An engine's oil pump draws 20 litres a minute from the sump through a steel pipe, 16 mm outside and 13 inside, that comes down vertically. Its lower end needs a bell that holds a screen, a steel disc 68.7 mm across and 1 thick, over a wide mouth close to the sump's floor. A steel strap 20 mm wide carries the bell from the side: its underside is the datum, it ends 16 mm from the pipe's axis, and it needs a flat to lie on. The floor lies 28 mm below that datum. The joints must stay tight in hot, shaking oil. 200 are needed a year.

The mouth should be wide, so that oil enters slowly and leaves dirt and air behind. At 62 mm clear width, 20 l/min passes at 0.11 m/s, against 2.5 in the pipe.

The bell is round, so I turn it in one piece from S235, which brazes well to pipe, strap and screen. It is 72 mm across and 16 deep, which puts its rim 12 mm above the floor: low enough to stay in oil, with room for it to flow in.

A rebate in the rim, 69 across and 2 deep, takes the screen and protects its edge. The top is 3 mm thick and flat between neck and outer rounding, and there the strap lies. The neck rises 6 mm above it. With the top's own thickness, the pipe gets a socket 9 mm long, bored 16.1 so that the braze can run in.

The model, in build123d:

```python
"""Oil strainer."""

from math import acos, sin, tan
from build123d import *

ADD = Mode.ADD
STRAINER_D = 72
STRAINER_H = 16
SUCTION_D = 16
WAYS = {"+X": (1, 0, 0), "-X": (-1, 0, 0), "+Y": (0, 1, 0), "-Y": (0, -1, 0), "+Z": (0, 0, 1), "-Z": (0, 0, -1)}


def across(axis, level):
    return {"X": Plane.YZ.offset(level), "Y": Plane.XZ.offset(-level), "Z": Plane.XY.offset(level)}[axis]


def rounded_path(points, radii, closed):
    """Straight lines through the points, with an arc at each corner that has a radius."""
    points, stations, edges = [Vector(*p) for p in points], [], []
    for k, (p, r) in enumerate(zip(points, radii)):
        if not r:
            stations.append([p])
            continue
        a, b = (points[k - 1] - p).normalized(), (points[(k + 1) % len(points)] - p).normalized()
        half = acos(a.dot(b)) / 2
        stations.append([p + a * (r / tan(half)), p + (a + b).normalized() * (r / sin(half) - r), p + b * (r / tan(half))])
    for k, station in enumerate(stations):
        onward = stations[(k + 1) % len(stations)][0]
        if len(station) == 3:
            edges.append(Edge.make_three_point_arc(*station))
        if (closed or k + 1 < len(stations)) and (onward - station[-1]).length > 1e-6:
            edges.append(Edge.make_line(station[-1], onward))
    return Wire(edges)


def outline(*points):
    """A closed sketch through (u, v) or (u, v, corner radius)."""
    return Face(rounded_path([p[:2] for p in points], [p[2] if len(p) > 2 else 0 for p in points], True))


def turned(axis, *profile, at=(0, 0), mode=ADD):
    """A revolve of (place along the axis, radius) or (place, radius, corner radius)."""
    origin, way = across(axis, 0).from_local_coords(at), Vector(WAYS["+" + axis])
    revolve(Plane(origin, x_dir=way, z_dir=way.cross(across(axis, 0).x_dir)) * outline(*profile), Axis(origin, way), mode=mode)


r, neck, low = STRAINER_D / 2, SUCTION_D / 2 + 0.05, -STRAINER_H
with BuildPart() as bell:
    turned("Z", (-3, neck), (6, neck), (6, 11), (0, 11, 2), (0, r, 4), (low, r), (low, r - 1.5), (low + 2, r - 1.5), (low + 2, r - 5), (-3, r - 5, 2))

result = bell.part
```
